At 3 bar, steam pushes a steriliser's door with 16.9 kN, and a plate round the chamber mouth must pass this from hinge and latch into the shell, 251 mm in outside diameter, and hold up the vessel's front. From the chamber axis (x right, z up), its front face takes a 10 mm thick rim of 247 mm bore and 284 mm outside diameter, hinge lugs of 22 × 8 mm at x −154, z ±39, and a latch fork of 15 × 70 mm at x 154; an 8 mm pin is pressed in at x 169, and the door's cable passes at x −161, z 0. The base lies at z −206.5 with M6 bolts at x ±70, a tank deck at z 150 with M4 screws at x ±25, both 10 mm behind the front face, and a cabinet post at x −172; 3,000 a year; shell, rim, lugs and fork are of stainless 304.

Hinge and latch each pull with 8.5 kN at 154 mm from the axis, while each half of the shell pulls back at a mean of about 80 mm. That bends the plate by 8.5 × (154 − 80) = 629 N·m, shared by the narrow sections above and below the bore.

At 20 mm thick these are 24 and 20 mm wide: 44 × 20² / 6 = 2,930 mm³, or 215 MPa, about the yield of 304. With the rim welded on, the depth is 30 mm. Counting only the rim's width of 18.5 mm, 37 × 30² / 6 = 5,550 mm³ gives about 115 MPa.

The plate is laser-cut from 304, with ears, legs and deck support in one piece. The bore is 252 mm, and three flats in it centre the shell for welding. A 14 mm notch from the left edge lets the cable through. The pin's hole is drilled and reamed to 7.98 mm for a press fit, which a laser can't hold through 20 mm. Base and deck screws enter threads in the plate's edges.

The part in CadQuery (millimetres):

```python
"""Header plate.

The origin is on the chamber axis, in the plate's rear face. Here y points up
(the brief's z), and z points to the front.
"""

import cadquery as cq

BOTTOM = 38
AXIS_Z = 246
BASE_T = 1.5
SHELF_T = 1.2
FLOOR = BOTTOM + BASE_T
SHELF_Z = 396
BORE_R, SHELL_T = 123.5, 2
SHELL_R = BORE_R + SHELL_T
HEADER_T, HEADER_R, HEADER_LEG_X, HEADER_TOP_X = 20, SHELF_Z - AXIS_Z, 70, 25
HEADER_GAP = 0.5  # round the rolled shell, which three flats centre for welding
CABLE_X = -161  # the door's cable passes between the hinge lugs
BUFFER_X = 169

HEADER_BOLTS = [(x, 0) for x in (-HEADER_LEG_X, HEADER_LEG_X)]
HEADER_TOPS = [(x, 0) for x in (-HEADER_TOP_X, HEADER_TOP_X)]


def drill(y, points, d, depth):
    """Rods along y for the holes at the points; a positive depth runs towards -y."""
    return (
        cq.Workplane("XZ", origin=(0, y, HEADER_T / 2))
        .pushPoints(points)
        .circle(d / 2)
        .extrude(depth)
    )


# ears for hinge and latch
ears = cq.Workplane("XY").center(5, 0).rect(352, 130).extrude(HEADER_T)
top = (
    cq.Workplane("XY")
    .rect(2 * HEADER_TOP_X + 30, HEADER_R, centered=(True, False))
    .extrude(HEADER_T)
)
legs = (
    cq.Workplane("XY")
    .center(0, FLOOR - AXIS_Z)
    .rarray(2 * HEADER_LEG_X, 1, 2, 1)
    .rect(36, AXIS_Z - FLOOR, centered=(True, False))
    .extrude(HEADER_T)
)
flats = (
    cq.Workplane("XY")
    .polarArray(SHELL_R, 30, 360, 3)
    .rect(2, 30, centered=(False, True))
    .extrude(HEADER_T)
)
bore = cq.Workplane("XY").circle(SHELL_R + HEADER_GAP).extrude(HEADER_T)
buffer_hole = cq.Workplane("XY").center(BUFFER_X, 0).circle(3.99).extrude(HEADER_T)
cable_slot = cq.Workplane("XY").center(CABLE_X + 7 - 40 / 2, 0).slot2D(40, 14).extrude(HEADER_T)

header = (
    cq.Workplane("XY")
    .circle(HEADER_R - 4)
    .extrude(HEADER_T)
    .union(ears)
    .union(top)
    .union(legs)
    .edges("|Z")
    .fillet(5)
    .cut(bore)
    .union(flats)
    .cut(buffer_hole)
    .cut(cable_slot)
    .cut(drill(BOTTOM - AXIS_Z, HEADER_BOLTS, 5, -21))
    .cut(drill(BOTTOM - AXIS_Z, HEADER_BOLTS, 6, -18))
    .cut(drill(SHELF_Z + SHELF_T - AXIS_Z, HEADER_TOPS, 4, 9))
)

result = header
```
